The part takes torque from a plastic worm wheel to a coupling. Positions are along its axis from the gearbox's joint face, positive toward the cover, in mm.

- Coupling pin, 5 mm, crosswise at −48. The next shaft's end is at −56, and the coupling's bore is 16.2.
- Seal lip for a 15 mm shaft, between −41 and −34; the seal is pushed on last, from the coupling's end.
- Bearing 6002, 15 × 9, from −31 to −22.
- Worm wheel, 14 wide, from −20 to −6, with a hexagonal bore 26 across flats. A 25 × 1 shim and a 25 mm shaft circlip follow it.
- Plain bush, 12 bore, from 3 to 15.

Peak torque is 17 N m, both ways, at up to 157 rpm. It runs in grease. The wheel swells with heat and must not be pressed on. 3,000 a year.

All neighbours sit on one axis, so the shaft is a row of steps, turned in C45. The journals and the seal's track are ground between centres. The centre holes are 60° cones, 3.2 mm across the mouth, from a 1.6 mm centre drill: in 90° cones a grinder's 60° centres wouldn't seat. A 2 mm drill, run in to a 4 mm mouth, could break into the pin's hole, which starts 4.5 mm from the end.

A 32 mm collar stops the wheel on one side; a groove for the circlip is on the other. Between them the hexagon is milled 25.97 mm across flats. The plastic wheel slides on, and its flats still drive when heat has loosened the fit. The hexagon's corners are turned down to 29.5 mm.

The bearing seat is 15.009 mm for a light press. From there to the coupling the shaft is 14.98 mm, and its end has a slim 2 mm lead-in for the seal's lip. The lip must then cross the pin's hole, whose mouths would cut it if they were sharp: a 90° countersink, 6.7 mm across, breaks them by at least 0.3 mm all round, and the seal is pushed on over a thin sleeve that covers the hole. The end at −55 stays 1 mm from the next shaft.

The pin's hole is reamed to 4.99 mm. A 5 m6 pin is 0.014 to 0.022 mm bigger, which holds it by itself; over a 4.97 mm hole it would be 0.034 to 0.042 mm bigger, and could score the hole or seize halfway. The hole is the weakest section: 17 N m over about 476 mm³ gives 36 MPa. The outer journal is 11.97 mm in the 12 mm bush.

The part in CadQuery (millimetres):

```python
"""Output shaft."""

import cadquery as cq

B6002 = (15, 32, 9)
K6 = 0.009  # a bearing's journal over its bore
CENTRE_HOLE = 3.2  # the mouth, from a 1.6 mm centre drill, for grinding between centres
AXLE_END = -74
SHAFT_END_D = 14.98
DRIVE_PIN_HOLE = 4.99  # reamed; a 5 m6 pin holds in it by itself
PIN_HOLE_MOUTH = 6.7  # across the 90-degree countersinks, which spare the seal's lip
OUTPUT_PIN_Y = -82
CASE_Y = -130
ROOM_DEEP = 22
WORM_Z = -13
GASKET_T = 0.5
STUB_FROM = 2.5
GEAR_W = 14
GEAR_HEX, GEAR_COLLAR_D = 26, 32  # the wheel drives a hexagon, hot or cold, between a collar and a circlip
GEAR_SHIM, GEAR_GROOVE = (25, 35, 1), (23.9, 1.3)  # DIN 988 shim, DIN 471 groove


def stepped(start, *steps, lead=0.5):
    """The (radius, z) contour of a turned piece from its (diameter, end) steps, with a lead-in chamfer on each outside edge."""
    points, radii = [], [0, *(d / 2 for d, _ in steps), 0]
    for k, (d, end) in enumerate(steps):
        r = d / 2
        before, after = min(lead, (r - radii[k]) / 2), min(lead, (r - radii[k + 2]) / 2)
        points += [(r - before, start), (r, start + before)] if before > 0.1 else [(r, start)]
        points += [(r, end - after), (r - after, end)] if after > 0.1 else [(r, end)]
        start = end
    return points


def centres(contour, d=CENTRE_HOLE):
    """The inner contour of a shaft with a centre hole in each end: a 60-degree cone, then the drill's pilot."""
    start, end = contour[0][1], contour[-1][1]
    hole = [(d / 2, 0), (d / 4, d / 4 * 3 ** 0.5), (d / 4, 1.2 * d), (0, 1.2 * d)]
    return [(r, start + z) for r, z in hole] + [(r, end - z) for r, z in hole[::-1]]


def turned(outside, inside):
    """A round piece about Z, between two (radius, z) contours."""
    return cq.Workplane("XZ").polyline(outside + inside[::-1]).close().revolve(360, (0, 0), (0, 1))


GEAR_SEAT, GEAR_CORNERS, OUTPUT_JOURNAL = GEAR_HEX - 0.03, 29.5, (11.97, STUB_FROM + GASKET_T - 0.2)
GEAR_FROM, GEAR_TO = WORM_Z - GEAR_W / 2, WORM_Z + GEAR_W / 2
GEAR_CLIP, OUTPUT_END, OUTPUT_SEAT = GEAR_TO + GEAR_SHIM[2], CASE_Y - AXLE_END + 1, -ROOM_DEEP - B6002[2] - 0.5
OUTPUT = [(SHAFT_END_D / 2 - 0.75, OUTPUT_END), (SHAFT_END_D / 2, OUTPUT_END + 2),  # a long lead-in for the seal's lip
          *stepped(OUTPUT_END, (SHAFT_END_D, OUTPUT_SEAT), (B6002[0] + K6, -ROOM_DEEP), (20, 0.8 - ROOM_DEEP), (GEAR_COLLAR_D, GEAR_FROM), (GEAR_CORNERS, GEAR_TO - 0.2),
                   (GEAR_SHIM[0] - 0.03, GEAR_CLIP + 3.3), (18, OUTPUT_JOURNAL[1]), (OUTPUT_JOURNAL[0], 15), lead=0.3)[2:]]

around_hexagon = (
    cq.Workplane("XY", origin=(0, 0, GEAR_FROM))
    .circle(GEAR_COLLAR_D)
    .polygon(6, GEAR_SEAT * 2 / 3 ** 0.5)
    .extrude(GEAR_W)
)
groove = turned(
    [(GEAR_SHIM[0], GEAR_CLIP), (GEAR_SHIM[0], GEAR_CLIP + GEAR_GROOVE[1])],
    [(GEAR_GROOVE[0] / 2, GEAR_CLIP), (GEAR_GROOVE[0] / 2, GEAR_CLIP + GEAR_GROOVE[1])],
)
pin_hole = (
    cq.Workplane("YZ", origin=(-SHAFT_END_D, 0, CASE_Y - OUTPUT_PIN_Y))
    .circle(DRIVE_PIN_HOLE / 2)
    .extrude(2 * SHAFT_END_D)
)

shaft = turned(OUTPUT, centres(OUTPUT)).cut(around_hexagon).cut(groove).cut(pin_hole)
for way in (-1, 1):  # countersinks, from their points outward
    point = cq.Vector(way * (SHAFT_END_D - PIN_HOLE_MOUTH) / 2, 0, CASE_Y - OUTPUT_PIN_Y)
    shaft = shaft.cut(cq.Workplane(obj=cq.Solid.makeCone(0, 5, 5, point, cq.Vector(way, 0, 0))))

result = shaft
```
